Close the front of a mains junction box that gets hosed down. The box's rim is 190 x 150 mm with 6 mm corners. Four M4 threads lie 87 mm either side of the middle and 67 mm above and below it, each in a metal land that stands 2.7 mm above the rim. A sponge gasket 4 mm thick lies on the rim and is squeezed to the height of the lands; it pushes back with about 0.25 N per mm. The lid needs an M4 earth stud inside, 28 mm in from the box's right and lower edges, with no hole left open to the outside. 150 a year are wanted.

Stiffness between the screws sets the thickness. They are 174 mm apart on the long sides, and the gasket pushes with 0.25 N/mm. With half the lid's width working for each side, 3 mm sheet bows about 0.25 mm and leaves over 1 mm of the 1.3 mm squeeze. A 2 mm sheet would bow more than 0.8 mm.

A flat lid needs no tool. It is laser-cut from 5052-H32, tumbled to break its edges and powder-coated. At 192 x 152 mm it overlaps the rim by 1 mm all round, which hides small errors of the casting.

The screw holes are 4.5 mm. A fifth hole of 4 mm takes a self-clinching earth stud, which fills it and lies flush outside.

The model, in CadQuery:

```python
"""Junction lid."""

import cadquery as cq

M4_CLEAR = 4.5
BOX_LENGTH = 190
BOX_HEIGHT = 150
BOX_R = 6
BOX_INSET = 8
LID_T = 3
LID_STUD = 28  # from the box's right and lower edges to the lid's earth stud
SIDES = (-1, 1)
CORNERS = [(a, b) for a in SIDES for b in SIDES]

lid_screws = [(a * (BOX_LENGTH / 2 - BOX_INSET), b * (BOX_HEIGHT / 2 - BOX_INSET)) for a, b in CORNERS]
lid_stud = (BOX_LENGTH / 2 - LID_STUD, LID_STUD - BOX_HEIGHT / 2)

lid = (
    cq.Workplane("XY")
    .box(BOX_LENGTH + 2, BOX_HEIGHT + 2, LID_T, centered=(True, True, False))
    .edges("|Z")
    .fillet(BOX_R + 1)
    .faces(">Z")
    .workplane(origin=(0, 0, LID_T))
    .pushPoints(lid_screws)
    .hole(M4_CLEAR)
    .faces(">Z")
    .workplane(origin=(0, 0, LID_T))
    .pushPoints([lid_stud])
    .hole(2 * 2)  # takes an M4 clinch stud
)

result = lid
```
